Design the pinion that drives a servo's output wheel at 3:1, turning at up to 430 rpm and carrying 0.62 N m at stall, in grease. With z 0 at its lower end, the output wheel has 33 teeth of 0.5 mm normal module, 20° pressure angle, 8° right-hand helix and -0.45 profile shift, lies 11.11 mm away and spans z 0.25 to 4.25 mm; torque comes in through a wheel with a 4.5 mm bore, 2.2 mm thick, from z 4.8 mm, and both turn on a fixed, hardened 2 mm m6 pin. The shop can't grind hardened bores under 3 mm; 2,000 are made a year.

At 3:1 the pinion has 11 teeth, left-handed at 8°. A shift of +0.45 avoids undercutting and cancels the wheel's, so the centre distance stays. Tips are shortened by 0.15 module to keep them wide enough for a tough core.

Stall puts 0.622/0.00278 = 224 N on the teeth. Over 4 mm of contact at 0.5 module, the root sees roughly 3 x 224/(4 x 0.5) = 336 MPa, so I use 16MnCr5, turned, hobbed and case-hardened. The teeth are 4.8 mm long and overlap the wheel at both ends.

A hob couldn't run out against the larger wheel, so that is a separate piece, pressed on a 4.516 mm spigot with 0.016 mm of interference. The 2.02 mm bore is reamed before hardening, as it can't be ground afterwards. Its wall is 1.25 mm at the spigot.

The part in build123d (millimetres):

```python
"""Pinion 3."""

import math
from collections import namedtuple
from build123d import *

LEAD_IN = 0.3
SEAT_LEAD_IN = 0.2
Gear = namedtuple("Gear", "module teeth shift helix face backlash topping", defaults=[0])
MIDDLE_HELIX = 20
LAST_HELIX = 8
PRESSURE_ANGLE = 20
SLOW_BACKLASH = 0.01
TOPPING = 0.15  # leaves the pinions' tips over 0.45 modules wide, with a tough core under the case
WHEEL_3 = Gear(0.4, 35, -0.5, -MIDDLE_HELIX, 2.2, SLOW_BACKLASH)
PINION_3 = Gear(0.5, 11, 0.45, -LAST_HELIX, 4.8, SLOW_BACKLASH, TOPPING)
BORE_3 = 4.5
PRESS_3 = 0.016
PIN_D = 2
PIN_PLAY_3 = 0.02
SPIGOT_TAPER = 0.08  # of the lead-in on the spigot, on the radius


def pitch_radius(gear):
    return gear.module * gear.teeth / 2 / math.cos(math.radians(gear.helix))


def tip_radius(gear):
    return pitch_radius(gear) + gear.module * (1 + gear.shift - gear.topping)


def root_radius(gear):
    return pitch_radius(gear) + gear.module * (gear.shift - 1.25)


def twist(gear):
    """Degrees that the teeth wind in a millimetre of height."""
    return math.degrees(math.tan(math.radians(gear.helix)) / pitch_radius(gear))


def helical_teeth(gear, z=0):
    """An involute gear that stands on z, with a tooth on +X in its lower face."""
    radius, tip, root = pitch_radius(gear), tip_radius(gear), root_radius(gear)
    angle = math.atan(math.tan(math.radians(PRESSURE_ANGLE)) / math.cos(math.radians(gear.helix)))
    base = radius * math.cos(angle)
    thickness = math.pi * radius / gear.teeth + 2 * gear.shift * gear.module * math.tan(angle) - gear.backlash
    foot = max(base, root)

    def flank(r, tooth, side):
        roll = math.acos(min(base / r, 1))
        half = thickness / (2 * radius) + math.tan(angle) - angle - math.tan(roll) + roll
        return Vector(r, 0).rotate(Axis.Z, 360 * tooth / gear.teeth + side * math.degrees(half))

    with BuildSketch(Plane.XY.offset(z)) as section:
        with BuildLine():
            for tooth in range(gear.teeth):
                for side in (-1, 1):
                    ThreePointArc(*[flank(r, tooth, side) for r in (foot, (foot + tip) / 2, tip)])
                    if foot > root:
                        Line(flank(root, tooth, side), flank(foot, tooth, side))
                Line(flank(tip, tooth, -1), flank(tip, tooth, 1))
                Line(flank(root, tooth, 1), flank(root, tooth + 1, -1))
        make_face()
    return Solid.extrude_linear_with_rotation(section.sketch.face(), (0, 0, z), (0, 0, gear.face), twist(gear) * gear.face)


def turned(*points):
    """Half a section in the XZ plane, for a revolve about Z."""
    with BuildSketch(Plane.XZ) as section:
        Polygon(*points, align=None)
    return section.sketch


def round_edges(part, d, z, x=0):
    """The circular edges of diameter d at height z about the axis at x."""
    return [e for e in part.edges().filter_by(GeomType.CIRCLE) if abs(2 * e.radius - d) < 1e-4 and (e.arc_center - Vector(x, 0, z)).length < 1e-4]


gear = PINION_3
seat = BORE_3 + PRESS_3
spigot = WHEEL_3.face
bore = PIN_D + PIN_PLAY_3

start, way, r = gear.face * (spigot > 0), math.copysign(1, spigot), seat / 2
with BuildPart() as pinion:
    add(helical_teeth(gear))
    revolve(turned((0, start), (r, start), (r, start + spigot - way * LEAD_IN), (r - SPIGOT_TAPER, start + spigot), (0, start + spigot)), Axis.Z)
    Hole(bore / 2, gear.face + abs(spigot))
    chamfer(round_edges(pinion, bore, gear.face - start), SEAT_LEAD_IN)

result = pinion.part
```
